Two small status lamps must show at the front of a field robot. Datum: the lower edge of the front beam's front face, z up, y forward from that face.

- Lamps: 3 mm LEDs with a 3.8 mm collar, glued in. They must be seen from the front.
- Beam: offers an M8 thread anywhere along z = 20.
- In front, a sheet-metal rim hangs at y = 12, from z = 15 upward.
- Lead: 3 mm, comes down the beam's face from above and splits to the lamps.
- Screw: M8 button head, 14 across and 4.4 high, at most 2 N m on plastic.
- Open to weather and vibration; no load but its own weight.
- Make 10 a year without tooling.

The rim hides everything above z = 15, so the lamps sit low, at z = 4, and 8 apart. Behind the rim there are only 12 mm for bar and screw head.

The bar is 78 x 30 and 8 thick. A 15 mm counterbore, 4 deep, sinks the screw's head and leaves 4 of nylon under it; head and bar then take 8.4 of the 12. One screw is enough for a part without load, though only friction keeps the bar level.

A recess 16 wide and 6 deep runs down the back, open at the top, so lead and lamp legs lie between bar and beam. It leaves a front wall of 2, with two 3.1 holes. The LEDs go in from behind until their collars meet the wall. Left empty, the recess would lead rain over the bare legs at z = 4. It would leave only through a gap of 0.9 between the floor at z = 1.5 and the beam's lower edge, which is rounded at 4, and drops can cling there. So once the lamps are wired, the recess is filled with neutral-cure silicone up to z = 20, flush with the back, which seals in legs, joints and the lead's end. It cures from the open back inward, so the bar lies for a week before it goes on the beam. Rain on top of the silicone runs off into the beam's slot, whose mouth reaches up to z = 24.

Printed PA12 gives recess and counterbore in one piece, with no tool.

The part in build123d (millimetres):

```python
"""Lamp bar. Its back lies on the beam's face at y = 0, and z = 0 is the beam's lower edge. Forward is -y here, where the brief counts it as +y."""

from typing import NamedTuple
from build123d import *

UP = (0, 0, 1)
FRONT = (0, -1, 0)
UNDER = (Align.CENTER, Align.CENTER, Align.MAX)
PITCH = {3: 0.5, 4: 0.7, 5: 0.8, 6: 1.0, 8: 1.25, 12: 1.75}
CLEAR = {3: 3.4, 4: 4.5, 5: 5.5, 6: 6.6, 8: 9}


class Holes(NamedTuple):
    """Like holes: their mouths, the way these look, size and depth. A tapped hole stands at its major diameter."""
    at: list
    out: tuple
    d: float
    depth: float
    kind: str = "drill"
    blind: bool = False
    sink: float = 0
    fine: float = 0

    @property
    def pitch(self):
        return self.fine or PITCH[self.d]

    @property
    def core(self):
        return 6.8 if (self.d, self.pitch) == (8, 1.25) else round(self.d - self.pitch, 2)

    @property
    def drilled(self):
        return self.depth + (3 * self.pitch if self.kind == "tap" and self.blind else 0)


PROFILE = 40
HALF = PROFILE / 2
PLATE = 4
LAMP_BAR = (78, 8, 30)
LAMPS = (-8, 0)
LAMP_Z = 4


def facing(at, out=UP, x=None):
    """A place whose z looks the given way."""
    return Location(Plane(at, x_dir=x, z_dir=out))


def drill(*sets):
    """Cuts sets of holes in the part that is being built."""
    for holes in sets:
        with Locations(*[facing(p, holes.out) for p in holes.at]):
            Cylinder(holes.d / 2, holes.depth, align=UNDER, mode=Mode.SUBTRACT)
            if holes.kind == "tap" and holes.blind:
                Cylinder(holes.core / 2, holes.drilled, align=UNDER, mode=Mode.SUBTRACT)
            if holes.sink:
                Cone(0, holes.sink / 2, holes.sink / 2, align=UNDER, mode=Mode.SUBTRACT)


def block(x0, x1, y0, y1, z0, z1, mode=Mode.ADD):
    with Locations(((x0 + x1) / 2, (y0 + y1) / 2, (z0 + z1) / 2)):
        Box(abs(x1 - x0), abs(y1 - y0), abs(z1 - z0), mode=mode)


def outline(points, radius=0, plane=Plane.XY, holes=()):
    """A sketch through corners, rounded, with round holes (diameter, centres)."""
    if sum(a[0] * b[1] - a[1] * b[0] for a, b in zip(points, [*points[1:], points[0]])) < 0:
        points = points[::-1]
    with BuildSketch(plane) as sketch:
        Polygon(*points, align=None)
        if radius:
            fillet(sketch.vertices(), radius)
        for d, centres in holes:
            with Locations(*centres):
                Circle(d / 2, mode=Mode.SUBTRACT)
    return sketch.sketch


w, d, h = LAMP_BAR
with BuildPart() as part:
    extrude(outline([(-w / 2, 0), (w / 2, 0), (w / 2, h), (-w / 2, h)], 2, Plane.XZ), d, dir=FRONT)
    block(LAMPS[0] - 4, LAMPS[1] + 4, -d + 2, 0, 1.5, h, Mode.SUBTRACT)  # filled with silicone up to z = 20 once the lamps are wired
    drill(Holes([(x, -d, LAMP_Z) for x in LAMPS], FRONT, 3.1, 2), Holes([(20, -d, HALF)], FRONT, CLEAR[8], d), Holes([(20, -d, HALF)], FRONT, 15, d - PLATE))

result = part.part
```
